Background: in a humanoid's upper thigh, an upright drive turns the leg about its own length. A sleeve holds that drive and hangs it from the hip.

Requirements, with heights above the drive's output face, which looks down:

- Drive: 90 diameter, rear face at 62, with four M5 threads and two 5 mm dowels on a 79 circle. Counted from the drive's notch, the threads lie at 45, 135, 225 and 315 degrees, the dowels at 90 and 270. Cables leave the rear within 60 diameter.
- Hip housing above: spigot 95.84 diameter from 69 to 84, shoulder 103 diameter at 84, eight radial M4 threads at 76.
- Closing band below: rim 103 diameter up to 6, spigot 95.84 up to 23, eight radial M2.5 threads at 17. It centres the drive's lower end.
- A 16 mm service opening at 53.5, facing the drive's notch. Both rings of eight radial threads are evenly spaced, with one thread in line with the notch.
- Torque 70 N m, 160 at peak, and bending of the same size.
- Outdoors; visible; 200 a year.

A plain tube with a floor does this job, so I turn it from 6061 tube and paint it. Outside it is 103, flush with both neighbours. The 96 bore takes a spigot at each end and leaves a wall of 3.5. That is enough for countersunk M4 heads, which are 2.5 deep. It is also strong: the section modulus is about 26,000 mm³, so 160 N m bends the plain tube with 6 MPa, and with some 20 at the edge of the service opening.

The floor lies from 62 to 68, just short of the upper spigot, with a 64 opening for the cables. Beside it a short step of 90.1 centres the drive's rear. The band centres the other end, so the long bore between needs no fit.

The eight M4 screws share the torque where spigot and bore meet, at 160 / 0.048 / 8 = 417 N each. Four shallow flats are milled outside, 0.8 deep and turned 22.5 degrees from the screws.

CAD program (build123d, mm):

```python
"""Yaw sleeve. z = 0 is the drive's output face and z points down, so a height of 62 is z = -62 here."""

import math
from collections import namedtuple
from build123d import *

CLAMP = 0.2  # stays open between two pieces that clamp a bearing ring
LEAD = 0.5  # lead-in chamfers
SEAM = 1  # between links that turn on each other
PITCH = {2: 0.4, 2.5: 0.45, 3: 0.5, 4: 0.7, 5: 0.8, 6: 1}
CLEARANCE = {2: 2.4, 2.5: 2.9, 3: 3.4, 4: 4.5, 5: 5.5, 6: 6.6}
COUNTERBORE = {2: 4.5, 2.5: 5, 3: 6.5, 4: 8, 5: 10, 6: 11}
HEADS = {  # across, high
    "ISO4762": {2: (3.8, 2), 2.5: (4.5, 2.5), 3: (5.5, 3), 4: (7, 4), 5: (8.5, 5), 6: (10, 6)},
    "ISO7380": {3: (5.7, 1.65), 4: (7.6, 2.2), 5: (9.5, 2.75), 6: (10.5, 3.3)},
    "ISO10642": {d: (2.24 * d, 0.62 * d) for d in PITCH},
}
CAP, BUTTON, SUNK = HEADS
SINK_RIM = 1  # a countersink runs on so far above its screw's head
X = Vector(1, 0, 0)
Z = Vector(0, 0, 1)
ADD = Mode.ADD
CUT = Mode.SUBTRACT
ORIGIN, OVER = Location(), Rot(0, 180, 0)


def aim(at, way, across=None):
    """A place at a point, with its z along way and its x along across."""
    return Plane(Vector(at), x_dir=across, z_dir=Vector(way)).location


def polar(r, angle, z=0):
    return Vector(r * math.cos(math.radians(angle)), r * math.sin(math.radians(angle)), z)


def circle_of(count, d, first=0, z=0):
    return [Location(polar(d / 2, first + 360 * k / count, z)) for k in range(count)]


def outline(plane, points):
    """A sketch through corners (u, v) or (u, v, radius)."""
    corners = [Vector(*p[:2]) for p in points]
    runs = []
    for k, (p, here) in enumerate(zip(points, corners)):
        back, on = (corners[k - 1] - here).normalized(), (corners[(k + 1) % len(points)] - here).normalized()
        if len(p) < 3 or not p[2]:
            runs.append([here])
            continue
        half = math.radians(back.get_angle(on)) / 2
        reach, rise = p[2] / math.tan(half), p[2] / math.sin(half) - p[2]
        runs.append([here + back * reach, here + (back + on).normalized() * rise, here + on * reach])
    edges = []
    for run, following in zip(runs, runs[1:] + runs[:1]):
        if len(run) == 3:
            edges.append(Edge.make_three_point_arc(*run))
        if (following[0] - run[-1]).length > 1e-5:
            edges.append(Edge.make_line(run[-1], following[0]))
    return Face(Wire(edges)).moved(plane.location)


def oblong(u0, u1, v0, v1, r=0):
    return [(u0, v0, r), (u1, v0, r), (u1, v1, r), (u0, v1, r)]


def spin(profile, place=ORIGIN, mode=ADD):
    """Revolves a profile of (radius, z) about the z of a place."""
    return revolve(outline(Plane.XZ, profile).moved(place), Axis(place), mode=mode)


Cut = namedtuple("Cut", "kind place size top bottom island", defaults=[0])
Screws = namedtuple("Screws", "standard d length grip places")


def shifted(place, screws):
    return screws._replace(places=[place * p for p in screws.places])


def moved(place, cuts):
    return [cut._replace(place=place * cut.place) for cut in cuts]


def passed(screws, sunk=0, beyond=0.5):
    """Clearance holes, countersunk, or counterbored from so far above the head's seat."""
    d, deep = screws.d, -screws.grip - beyond
    holes = [Cut("sink" if screws.standard == SUNK else "drill", p, CLEARANCE[d], 0, deep) for p in screws.places]
    wide, floor = (round(HEADS[SUNK][d][0] + 2 * SINK_RIM), SINK_RIM - 0.1) if screws.standard == SUNK else (COUNTERBORE[d], 0)
    return [Cut("mill", p, wide, sunk, floor) for p in screws.places if sunk] + holes


def drilled_to(cut):
    """Where the full diameter of a tap drill or a reamer's drill ends."""
    return cut.bottom - (2.2 * PITCH[cut.size] if cut.kind == "tap" else 0.8)


def tool_room(cut):
    """What a cut takes away."""
    if cut.kind == "face":
        return Solid.make_box(900, 900, cut.top - cut.bottom, Plane((-450, -450, cut.bottom))).moved(cut.place)
    if cut.kind == "pocket":
        return Solid.extrude(outline(Plane.XY.offset(cut.bottom), cut.size), Z * (cut.top - cut.bottom)).moved(cut.place)
    if cut.kind == "window":
        (u0, v0, r), _, (u1, v1, _), _ = cut.size
        rims = [outline(Plane.XY.offset(z), oblong(u0 - k, u1 + k, v0 - k, v1 + k, r + k)).outer_wire() for z, k in ((cut.bottom, 0), (cut.top - 2 * LEAD, 0), (cut.top + 0.1, 2 * LEAD + 0.1))]
        return Solid.make_loft(rims, True).moved(cut.place)
    r, top, bottom = cut.size / 2, cut.top, cut.bottom
    profile = [(cut.island / 2, bottom), (r, bottom), (r, top), (cut.island / 2, top)]
    if cut.kind == "tap":
        core = r - PITCH[cut.size] / 2
        profile = [(0, drilled_to(cut) - 0.36 * core), (core, drilled_to(cut)), (core, bottom), (r, bottom), (r, top + 0.3), (0, top + 0.3)]
    elif cut.kind == "ream":
        profile = [(0, drilled_to(cut) - 0.36 * r), (r - 0.1, drilled_to(cut)), (r - 0.1, bottom), (r, bottom), (r, top + 0.3), (0, top + 0.3)]
    elif cut.kind == "sink":
        head = HEADS[SUNK][next(d for d in CLEARANCE if CLEARANCE[d] == cut.size)][0] / 2
        profile = [(0, bottom), (r, bottom), (r, top - head + r), (head + SINK_RIM, top + SINK_RIM), (0, top + SINK_RIM)]
    elif cut.kind == "bore":
        profile = [(0, bottom), (r, bottom), (r, top - LEAD), (r + LEAD + 0.1, top + 0.1), (0, top + 0.1)]
    return Solid.revolve(outline(Plane.XZ, profile), 360, Axis.Z).moved(cut.place)


def machine(cuts):
    """Takes the cuts off the part that is being built, the large ones first."""
    for kinds in (("face",), ("pocket",), ("mill",), ("bore", "window"), ("drill", "sink"), ("tap", "ream")):
        if rooms := [tool_room(cut) for cut in cuts if cut.kind in kinds]:
            add(rooms, mode=CUT)


def radial(place, r, z, angles):
    """Places on a cylinder, looking outward."""
    return [place * aim(polar(r, a, z), polar(1, a), Z) for a in angles]


Drive = namedtuple("Drive", "name d rollers seal gear stack stator_bore balls hub tube pilot recess board face out_screw out_count out_circle "
                            "mount_screw mount_circle mount_angle notch horn cable lead ratio rated peak speed")
LARGE = Drive("large", 90, (60, 76, 8), (64, 76), 16, 17, 52, (17, 26), 26, 14, (17, 5), 68, 66, 51, 5, 6, 40, 5, 79, 45, 14, (8, 18.5), 6, 5, 55, 70, 160, 530)
SEAL_WIDTH = 4
CUP_FLOOR = 7
BOARD_ROOM = 6
COVER_THICK = 2
PAD_THICK, BOARD_THICK = 0.5, 1.6
CARRIER_SPIGOT = 3
Stations = namedtuple("Stations", "flange bearing gear motor floor board rim rear")  # the z of each one's rear face


def stations(size):
    bearing = -SEAM - SEAL_WIDTH - 1 - size.rollers[2]
    motor = bearing - size.gear - size.stack
    floor = motor - CUP_FLOOR
    return Stations(bearing + CARRIER_SPIGOT + CLAMP, bearing, bearing - size.gear, motor, floor, floor - PAD_THICK - BOARD_THICK, floor - BOARD_ROOM, floor - BOARD_ROOM - COVER_THICK)


def mount_screws(size, grip, standard=SUNK):
    a, z = size.mount_angle, stations(size).rear - grip
    places = [aim(polar(size.mount_circle / 2, t, z), -Z, X) for t in (a, 180 - a, 180 + a, -a)]
    return Screws(standard, size.mount_screw, 2 * math.floor((grip + COVER_THICK + 8) / 2), grip + COVER_THICK, places)


def cup_pins(size):
    """On the drive's rear face, looking into the drive."""
    return circle_of(2, size.mount_circle, 90, stations(size).rear)


def floor_holes(size, grip, standard=SUNK, drive=ORIGIN):
    """Right through the floor that a drive stands on, from outside: for its screws and its dowels."""
    screws = shifted(drive, mount_screws(size, grip, standard))._replace(grip=grip)
    return [*passed(screws), *(Cut("ream", drive * p * OVER, size.mount_screw, grip, -0.5) for p in cup_pins(size))]


CUP_BORE = LARGE.d + 0.1
SLEEVE_D = 103
SLEEVE_BORE = 96
SLEEVE_TOP = -84
SLEEVE_SCREWS = Screws(SUNK, 4, 10, 3.3, radial(ORIGIN, SLEEVE_D / 2 - 0.2, -76, range(0, 360, 45)))
BAND_SCREWS = Screws(SUNK, 2.5, 6, 3.3, radial(ORIGIN, SLEEVE_D / 2 - 0.2, -17, range(0, 360, 45)))
YAW_REAR = stations(LARGE).rear
SLEEVE = [(SLEEVE_BORE / 2 + LEAD, -6), (SLEEVE_D / 2 - LEAD, -6), (SLEEVE_D / 2, -6.5), (SLEEVE_D / 2, SLEEVE_TOP + LEAD), (SLEEVE_D / 2 - LEAD, SLEEVE_TOP), (SLEEVE_BORE / 2 + LEAD, SLEEVE_TOP),
          (SLEEVE_BORE / 2, SLEEVE_TOP + LEAD), (SLEEVE_BORE / 2, YAW_REAR - 6), (32, YAW_REAR - 6), (32, YAW_REAR), (CUP_BORE / 2, YAW_REAR), (CUP_BORE / 2, YAW_REAR + 3), (SLEEVE_BORE / 2, YAW_REAR + 5), (SLEEVE_BORE / 2, -6.5)]
SLEEVE_TURN = Rot(0, 0, 22.5)  # of its four flats, from its screws
SLEEVE_HOLES = [*floor_holes(LARGE, 6), *passed(SLEEVE_SCREWS), *passed(BAND_SCREWS), Cut("drill", radial(ORIGIN, SLEEVE_D / 2, YAW_REAR + 8.5, [0])[0], 16, 1, -8)]
SLEEVE_CUTS = [*moved(SLEEVE_TURN.inverse(), SLEEVE_HOLES), *(Cut("pocket", p, oblong(-7, 7, -16, 16, 6), 1, -0.8) for p in radial(ORIGIN, SLEEVE_D / 2, -37, range(0, 360, 90)))]
profile = SLEEVE
cuts = SLEEVE_CUTS

with BuildPart() as part:
    spin(profile)
    machine(cuts)

result = part.part
```
